Please design the shelf piece that carries the control cabinet in the rear bay of a router's welded stand. We need 100 a year.

Datum: the bay's centre, at the rails' top faces; x runs along the bay, y toward the cabinet side.

- Cross rails, 50 mm wide, are centred at x = -720, 0 and +720. A side rail, also 50 mm wide, is centred at y = +770.
- Legs, 80 mm square, stand at x = ±720, y = +770.
- Neighbouring shelf pieces begin at x = -720 and at y = -405, and share those edges.
- The cabinet weighs about 30 kg. Its floor has 6.6 mm holes at x = 90 and 490, y = 623 and 718.

The shop is dry but dusty. Our sheet supplier's boards are 1,220 mm wide.

The piece only has to bridge the rails and hold four bolts, so it is a flat board of 15 mm MDF, routed to outline and painted.

It measures 1,439.8 × 1,189.9 mm, which fits the 1,220 mm sheet. It stops 0.1 mm short of each shared line, so two boards meet with a 0.2 mm gap. Two corners are notched to pass the legs with 2 mm to spare. The long edge reaches y = 785 and so lies 40 mm wide on the side rail.

Between the middle and end rails the clear span is 670 mm. With 300 N at its middle and only 200 mm of width carrying, the stress is 300 × 670 / 4 ÷ (200 × 15² / 6) = 6.7 MPa, which MDF bears easily.

Four 6.6 mm holes match the cabinet's floor, for M6 bolts with nuts below.

CAD program (CadQuery, mm):

```python
"""Cabinet board. The rear board takes the cabinet's bolts."""

import cadquery as cq

STAND_W = 1620
STAND_OVER = 30
LEG = 80
SHELF_T, SHELF_W, SHELF_GAP = 15, 1570, 0.2
SHELF_SEAM_X = -405  # each bay is a board and a strip, as a sheet is only 1220 wide
LENGTH = 2900
CABINET_AT = (578, 2460)
CABINET_BOLTS = [(a, c) for a in (-200, 200) for c in (45, 140)]
MID_Y = LENGTH / 2
LEG_X = (STAND_W - LEG) / 2
LEG_Y = (LEG / 2 - STAND_OVER, MID_Y, LENGTH + STAND_OVER - LEG / 2)
BAY = LEG_Y[1] - LEG_Y[0]
CLEAR = {3: 3.4, 4: 4.5, 5: 5.5, 6: 6.6, 8: 9}


def mirrored(half):
    """An outline from its right half."""
    return half + [(-x, y) for x, y in half[::-1]]


def shelf_board(side):
    """From the seam to that side of the stand, notched round two legs. x runs along the bay as in the brief, but y away from the cabinet side, so the brief's y values change sign here."""
    x, y, end, seam = (BAY - LEG) / 2 - 2, side * (LEG / 2 + 2 - LEG_X), (BAY - SHELF_GAP) / 2, -SHELF_SEAM_X - side * SHELF_GAP / 2
    return (
        cq.Workplane("XY")
        .polyline(mirrored([(end, seam), (end, y), (x, y), (x, -side * SHELF_W / 2)]))
        .close()
        .extrude(SHELF_T)
        .edges("|Z")
        .edges(cq.selectors.BoxSelector((-x - 1, y - 1, 0), (x + 1, y + 1, SHELF_T)))
        .fillet(4.5)
    )


board = (
    shelf_board(1)
    .faces(">Z")
    .workplane(origin=(0, 0, 0))
    .pushPoints([(CABINET_AT[1] + a - MID_Y - BAY / 2, -CABINET_AT[0] - c) for a, c in CABINET_BOLTS])
    .hole(CLEAR[6])
)

result = board
```
